Between the hand lever and the crank of our switch drive sits the part I'd like you to take on. It turns on the pivot, straddles a fixed bracket and detent arch, and passes the lever's torque to the crank. We make 6,000 drives a year.

Dimensions are from the pivot. The pivot pin is 8 mm. An M6 screw 26 mm out drives the crank, through a sleeve 28.6 mm long that is to be clamped between your two sides. Bracket and arch are 28 mm wide, and the arch's outer radius is 42.5 mm. The lever starts 50.5 mm out; it is 28 mm wide and 4 mm thick, swelling to 14.5 mm around a 10.5 mm bore on its axis. A 10 mm detent plunger slides out of that bore towards the arch and needs guiding close to it.

A person may heave 300 N on the knob, 176 mm from the pivot, with the crank against its stop. Nothing may bend. Indoor use, greased.

Straddling the arch calls for a U, with its bridge in the 8 mm between arch and lever. The sides are 28.6 mm apart: the sleeve fills that width, so the screw can be tightened hard while the yoke still turns freely over the 28 mm bracket.

The heave sets the thickness. At the bridge it gives 300 N × 125.5 mm = 37.7 N m, which twists the bridge, half to each side. On a section 30 x 4 mm the shear is about 3 × 18,800/(30 × 4²) = 118 MPa, against some 205 at which S355MC yields in shear. At 3 mm it would be 209.

The bridge leaves 4 mm over the arch. The 4 mm inside bends start level with the arch's surface, so its edges clear them. S355MC takes such bends without cracking.

A progressive die makes the U. The lever is welded on, then a 10.2 mm guide is reamed through the bridge in line with the lever's bore, because welding would pull a hole made earlier out of line. Zinc plating comes last.

The model, in build123d:

```python
"""Yoke."""

from build123d import *

M6_CLOSE = 6.2
DRIVE_W = 28
PIVOT_HOLE = 8.2
DRIVER_X = 26
YOKE_L, YOKE_W, YOKE_R, YOKE_END = 50.5, 30, 4, 10
YOKE_T = 4
YOKE_GAP = DRIVE_W + 0.6
PLUNGER_D = 10


def outline(corners):
    """A face from its corners, (x, y, radius)."""
    with BuildSketch() as face:
        with BuildLine():
            FilletPolyline([c[:2] for c in corners], radius=[c[2] for c in corners], close=True)
        make_face()
    return face.sketch


def strip(corners, radii, thickness):
    """The section of a bent strip, from the corners of its middle line and its inside radii."""
    with BuildSketch() as section:
        with BuildLine():
            FilletPolyline(corners, radius=[r + thickness / 2 for r in radii])
        trace(line_width=thickness)
    return section.sketch


def pierced(corners, holes, thickness):
    """A flat stamping from its corners (x, y, radius) and its holes (x, y, diameter)."""
    with BuildPart() as piece:
        with BuildSketch():
            add(outline(corners))
            for x, y, d in holes:
                with Locations((x, y)):
                    Circle(d / 2, mode=Mode.SUBTRACT)
        extrude(amount=thickness)
    return piece.part


def channel(length, span, thickness, radius, tip):
    """The section of a U that is open towards -X, with its back at x = length."""
    x, y = length - thickness / 2, (span - thickness) / 2
    return strip([(tip, -y), (x, -y), (x, y), (tip, y)], [radius] * 2, thickness)


YOKE_ROOT, YOKE_SPAN = YOKE_L - YOKE_T - YOKE_R, YOKE_GAP + 2 * YOKE_T
YOKE_HOLES = [(0, 0, PIVOT_HOLE), (DRIVER_X, 0, M6_CLOSE)]
YOKE_TIP = [(YOKE_ROOT, YOKE_W / 2, 0), (-YOKE_END, YOKE_END - 1, 9), (-YOKE_END, 1 - YOKE_END, 9), (YOKE_ROOT, -YOKE_W / 2, 0)]
GUIDE_D = PLUNGER_D + 0.2  # reamed on into the lever's bore after welding

with BuildPart() as yoke:
    with BuildSketch(Plane.XZ):
        add(channel(YOKE_L, YOKE_SPAN, YOKE_T, YOKE_R, -YOKE_END - 1))
    extrude(amount=YOKE_W / 2, both=True)
    with Locations((0, 0, -YOKE_SPAN)):
        add(pierced([*YOKE_TIP, (YOKE_L, -YOKE_W / 2, 0), (YOKE_L, YOKE_W / 2, 0)], YOKE_HOLES, 2 * YOKE_SPAN), mode=Mode.INTERSECT)
    with Locations(Plane.YZ.offset(YOKE_L)):
        Hole(GUIDE_D / 2, YOKE_T)

result = yoke.part
```
